Each landing leg of an inspection drone comes off for transport. This ring holds the leg in its socket.

Datum: the socket's mouth, on the leg's axis; distances run down the leg.
- Socket: outside thread M32 × 1.5, 9 mm long, ending at the mouth.
- Leg: a flange 29 mm in diameter and 2.5 mm thick rests on the mouth. Below it runs a 23.9 mm carbon tube, which passes through the ring and has a 27 mm ferrule round its lower end.
- The ring pulls the flange against the mouth. Landing moments go through the leg's plug, not the ring.
- Tightened and undone by hand, without tools. It must not shake loose in flight.
- It stays on the leg when undone.
- Rain and grit.
- 40,000 a year.

A ring with a fine inside thread and a concentric lip is a lathe part, so I turn it from 6061-T6 tube, which wastes little metal. It is then tumbled and anodised against wear and weather.

The outside is 36 mm, which leaves 2 mm of wall over the M32 thread. A smooth face gives too little grip for work by hand in the rain: wet fingers that pinch it with 40 N, at a friction of 0.2, turn it with only 0.3 N m, and the O-ring takes part of that. So the 36 mm face has a straight knurl of 1 mm pitch, cut on the same lathe. Its 90° grooves are 0.4 mm deep, which leaves crests 0.2 mm wide, not knife edges, and 1.4 mm of wall over the relief. Skin that sinks into the grooves must climb flanks of 45°, which takes (1 + 0.2) / (1 - 0.2) = 1.5 times the force that presses it there. If only a third of the pinch bears on the flanks, the mean is 1.5 / 3 + 0.2 × 2 / 3 = 0.63, and the same fingers turn the ring with 40 N × 0.63 × 36 mm = 0.9 N m. The ring is 15 mm long: a 3.5 mm lip, a 3 mm relief for the threading tool, and thread to the end. The lip's bore is 24.4 mm. It slides on the tube but cannot pass the 29 mm flange above or the 27 mm ferrule below, so the ring stays on the leg.

Against loosening, the lip's upper edge has a recess 26.4 mm in diameter and 1.9 mm deep for a 1.5 mm O-ring, and the flange closes it. Between recess and tube there is 1.25 mm, so the O-ring is squeezed by a sixth and drags on the tube as the ring turns.

The model, in FreeCAD:

```python
"""Leg collar. z runs up the leg from the lip's lower face, which lies 6 mm below the socket's mouth."""

import math
import FreeCAD as App
import Part
from FreeCAD import Vector

STRUT_D = 24
LEG_THREAD = 32
COLLAR_D, COLLAR_L, COLLAR_LIP = 36, 15, 3.5
COLLAR_STEP_D, COLLAR_STEP_L = 34, 1.5
GLAND_D = 26.4
GLAND_L = 1.9


def turned(profile, start=0):
    """A profile of (radius, z) revolved about z."""
    points = [Vector(r, 0, z) for r, z in profile]
    face = Part.Face(Part.makePolygon(points + points[:1]))
    solid = face.revolve(Vector(0, 0, 0), Vector(0, 0, 1), 360)
    return solid.rotated(Vector(0, 0, 0), Vector(0, 0, 1), start)


RELIEF_W = 3
KNURL_TEETH, KNURL_DEPTH = 113, 0.4  # 1 mm pitch round the outside

r, thread = COLLAR_D / 2, LEG_THREAD / 2
collar = turned([(STRUT_D / 2 + 0.2, 0), (COLLAR_STEP_D / 2, 0), (COLLAR_STEP_D / 2, COLLAR_STEP_L), (r - 0.5, COLLAR_STEP_L), (r, COLLAR_STEP_L + 0.5), (r, COLLAR_L - 0.5), (r - 0.5, COLLAR_L),
                 (thread, COLLAR_L), (thread, COLLAR_LIP + RELIEF_W), (thread + 0.2, COLLAR_LIP + RELIEF_W),
                 (thread + 0.2, COLLAR_LIP), (GLAND_D / 2, COLLAR_LIP), (GLAND_D / 2, COLLAR_LIP - GLAND_L), (STRUT_D / 2 + 0.2, COLLAR_LIP - GLAND_L)],
                start=120 / KNURL_TEETH)  # the seam falls inside a groove

# the knurl's 90 degree grooves, each cut by a square's corner
grooves = []
for i in range(KNURL_TEETH):
    a = math.radians((180 + 360 * i) / KNURL_TEETH)
    centre = Vector(r * math.cos(a), r * math.sin(a), 0)
    corners = [centre + Vector(KNURL_DEPTH * math.cos(a + k * math.pi / 2), KNURL_DEPTH * math.sin(a + k * math.pi / 2), 0)
               for k in range(4)]
    square = Part.Face(Part.makePolygon(corners + corners[:1]))
    grooves.append(square.extrude(Vector(0, 0, COLLAR_L)))

result = collar.cut(grooves)
Part.show(result)
```
